- Landing flap on the right wing of a model sailplane. It swings 35° down from level.
- Datum: the inner end of the hinge line, which runs 432 mm outboard along the wing's top face.
- The flap completes the wing's section. Measured down from the hinge line, the wing is 11.6 mm deep at the inner end and 9.3 mm at the outer end. Along the top face, its trailing edge lies 40 and 32 mm behind the hinge.
- The wing's rear face slopes 20° forward from the hinge down.
- Hinge: adhesive tape, 19 mm wide and 0.15 thick, half of it on the flap.
- Control horn, 146 mm along: base 10 x 10 mm, centred 8 mm behind the hinge, with its upper face 3.4 mm below the top. Four 1.6 mm pegs at 6 mm pitch pass up into a plate on top.
- The pushrod can load the horn with 13.5 N, when the servo stalls with the flap fully down.
- Outdoor use; 6,000 a year.

With the hinge on the top face, lowering the flap closes the gap underneath. The flap's front face therefore slopes 20° aft. With the wing's own 20° that makes 40°, enough for the 35° swing. The front edge stands 0.3 mm behind the hinge line.

It is a solid wedge of moulded foam at 150 kg/m³, about 15 g. At this depth, coring would save only a few grams. The trailing edge is 2.8 mm thick, which the beads can fill, and the ends have 2° of draft.

A recess 0.15 mm deep lets the tape lie flush. From below, a pocket takes the horn's base and leaves just over 3 mm of foam under the tape. Four 1.7 mm holes pass the pegs, so base and top plate grip the foam between them. The 13.5 N of the rod then does not rest on a glued face alone.

The model, in CadQuery:

```python
"""Right flap."""

import math
import cadquery as cq

EDGE = 2.8  # trailing edges; thick enough for the beads to fill
SEAT_Y = 55
BREAK_Y = 600
TIP_Y = 1243
ROOT_Z, INNER_DIHEDRAL, OUTER_DIHEDRAL, INCIDENCE = 114, 3, 4.5, 2.5


def wing_height(y):
    return ROOT_Z + (min(y, BREAK_Y) - SEAT_Y) * math.tan(math.radians(INNER_DIHEDRAL)) + max(y - BREAK_Y, 0) * math.tan(math.radians(OUTER_DIHEDRAL))


# rows: station, leading edge's x, chord, thickness, leading edge's height
WING = [(*row, wing_height(row[0])) for row in [(SEAT_Y, 310, 175, 22), (BREAK_Y, 308, 153, 18), (900, 320, 131, 15), (1140, 344, 99, 11), (TIP_Y, 361, 79, 8)]]
CAMBER, SLOPE = 0.025, math.tan(math.radians(INCIDENCE))
HINGE_GAP = 0.6
WING_SINK = 0.5
STRIP_W, STRIP_T = 19, 0.15  # the mould can't fill a thin foam web, so each hinge is glass-filament tape, which the horn's plate pins down
HORN_X = 8
HORN_BASE = 10
HORN_SEAT = 3.4
PEG_PITCH = 6
PEG_D = 1.6


def station(s):
    """Leading edge, chord, thickness and height of the wing at a station."""
    k = min(max(sum(row[0] <= s for row in WING) - 1, 0), len(WING) - 2)
    a, b = WING[k:k + 2]
    return [p + (q - p) * (s - a[0]) / (b[0] - a[0]) for p, q in zip(a[1:], b[1:])]


def profile(f, chord, thick, side, edge=EDGE):
    """Height of the top (1), underside (-1) or mean line (0) at a fraction f of the chord: NACA four-digit thickness."""
    half = 5 * (thick - 0.3 * edge) * (0.2969 * math.sqrt(f) - 0.126 * f - 0.3516 * f ** 2 + 0.2843 * f ** 3 - 0.1036 * f ** 4) + f * edge / 2
    return chord * f * (4 * CAMBER * (1 - f) - SLOPE) + side * half


def skin(x, s, side=0):
    """The point at x and station s on the top (1), underside (-1) or mean line (0)."""
    nose, chord, thick, high = station(s)
    return cq.Vector(x, s, high + profile((x - nose) / chord, chord, thick, side))


def pocket(at, long, wide, deep, flare):
    """A hollow whose floor lies on the plane and whose walls open by flare."""
    grow = 2 * deep * math.tan(math.radians(flare))
    return cq.Workplane(at).rect(long, wide).workplane(offset=deep).rect(long + grow, wide + grow).loft()


def between(*outlines):
    """A solid with flat sides from one outline to the next."""
    return cq.Solid.makeLoft([cq.Wire.makePolygon(points, close=True) for points in outlines], True)


def control(start, end, sink):
    """The ends of a control surface whose hinge runs along the top from start to end (x, station): y, thickness, and x of the trailing corner."""
    a, b = (skin(x, s, 1) - cq.Vector(0, 0, sink) for x, s in (start, end))
    trailing = lambda s: skin(sum(station(s)[:2]), s, 1)
    line = (b - a).normalized()
    normal = (trailing((start[1] + end[1]) / 2) - a).cross(line).normalized()
    aft, length = line.cross(normal), (b - a).Length
    ends = []
    for k, (x, s) in enumerate((start, end)):
        thick = (skin(x, s, 1) - skin(x, s, -1)).Length - sink
        ends.append((k * length, thick, (trailing(s) - a).dot(aft)))
    return ends


FLAP = control((443, 114), (432, 545), WING_SINK)
FLAP_BEVEL = 20
FLAP_HORN_Y = 146


def pegs():
    return [(HORN_X + i * PEG_PITCH / 2, j * PEG_PITCH / 2) for i in (-1, 1) for j in (-1, 1)]


def control_surface(ends, bevel, place, strip=(1, 1)):
    """A foam wedge under its hinge line, with the hinge tape's recess and the horn's seat."""
    front, slope = HINGE_GAP / 2, math.tan(math.radians(bevel))
    outlines = []
    for way, (y, thick, chord) in zip((1, -1), ends):
        top = [cq.Vector(front, y, 0), cq.Vector(chord, y, 0)]
        drop = cq.Vector(0, way * math.tan(math.radians(2)), -1)  # draft on the ends
        outlines.append([*top, top[1] + drop * EDGE, top[0] + cq.Vector(thick * slope, 0, 0) + drop * thick])
    strip_length = round(ends[1][0] - sum(strip))
    recess = (
        cq.Workplane("XY", origin=(0, strip[0] + strip_length / 2, -STRIP_T))
        .box(STRIP_W + 0.2, strip_length + 0.4, 1, centered=(True, True, False))
    )
    seat = pocket(cq.Plane((HORN_X - 2, place, -HORN_SEAT), (1, 0, 0), (0, 0, -1)), HORN_BASE + 5, HORN_BASE + 0.4, 10, 3)
    holes = (
        cq.Workplane("XY")
        .pushPoints([(x, place + y) for x, y in pegs()])
        .circle(PEG_D / 2 + 0.05)
        .extrude(30, both=True)
    )
    return cq.Workplane(obj=between(*outlines)).cut(recess).cut(seat).cut(holes)


def make_right_flap():
    return control_surface(FLAP, FLAP_BEVEL, FLAP_HORN_Y)


result = make_right_flap()
```
